Two plain bearings guide the hollow piston rod of a gripper, one on each side of the levers that it drives. If the rod tilts, the gripped part moves off centre, so play on diameter may be no more than 0.03 mm.

The rod is hardened steel, ground to 31.97 mm, and slides 2.35 mm. Each bearing goes in against a shoulder. The front place is 7 mm long, from its front edge to the shoulder behind it; the rear one has 7.5 mm, from the shoulder at its front to the piston's stop. The aluminium housing can be bored to 36 mm at most. Lever slots cut through the wall of the front place; the rear place is whole, and a piston stops just behind it.

When one lever takes the full load, each bearing sees up to 570 N sideways. At the rearward end of the stroke the rod covers only 3.1 mm of the front one. Grease is put in at assembly, and the air carries no oil. 600 a year.

Pressure is modest even in the worst position: 570 N/(32 × 3.1 mm) = 5.7 MPa. Phosphor bronze against a hardened rod suits that, with grease and a short stroke.

Accuracy is the harder demand. The bore is turned, then honed to between 31.99 and 32.00 mm. On a rod no smaller than 31.97 mm, the play is then 0.03 mm at most. A press fit would spoil it, because the slotted front place cannot hold a ring evenly and the bore would go out of round. So the outside is 34.97 mm, for a 35 mm seat, with 0.03 mm on diameter for the bond. The bush is under no squeeze, its bore keeps its honed size, and two can cure in line on one mandrel.

The wall is then about 1.5 mm and the length 7 mm, inside the room at both places, so one part serves front and rear. One outer edge has a 0.5 mm lead-in; the other edges are broken by 0.3 mm.

The part in CadQuery (millimetres):

```python
"""Bush A, one of two alike. z = 0 is the end that goes in last: it faces the jaws in the front place and the piston in the rear one.

Values under "B" belong to another bush of the gripper and do not shape this one.
"""

import cadquery as cq

EDGE, LEAD = 0.3, 0.5  # broken edges, lead-in chamfers
ROD = {"A": 32, "B": 18}
BUSH_D = {"A": 35, "B": 21}  # of the seats
BUSH_L = {"A": 7, "B": 6}
BUSH_OVER = {"A": -0.03, "B": 0.06}  # bush less seat: A's bond line, B's interference
CLOSE_IN = {"A": 0, "B": 0.04}  # what a bush's bore loses as it goes in

pair = "A"

sleeve = (
    cq.Workplane("XY")
    .circle((BUSH_D[pair] + BUSH_OVER[pair]) / 2)
    .circle((ROD[pair] + CLOSE_IN[pair]) / 2)
    .extrude(BUSH_L[pair])
    .faces("<Z")
    .edges()
    .chamfer(EDGE)
    .faces(">Z")
    .edges(cq.selectors.RadiusNthSelector(0))
    .chamfer(EDGE)
    .faces(">Z")
    .edges(cq.selectors.RadiusNthSelector(-1))
    .chamfer(LEAD)
)

result = sleeve
```
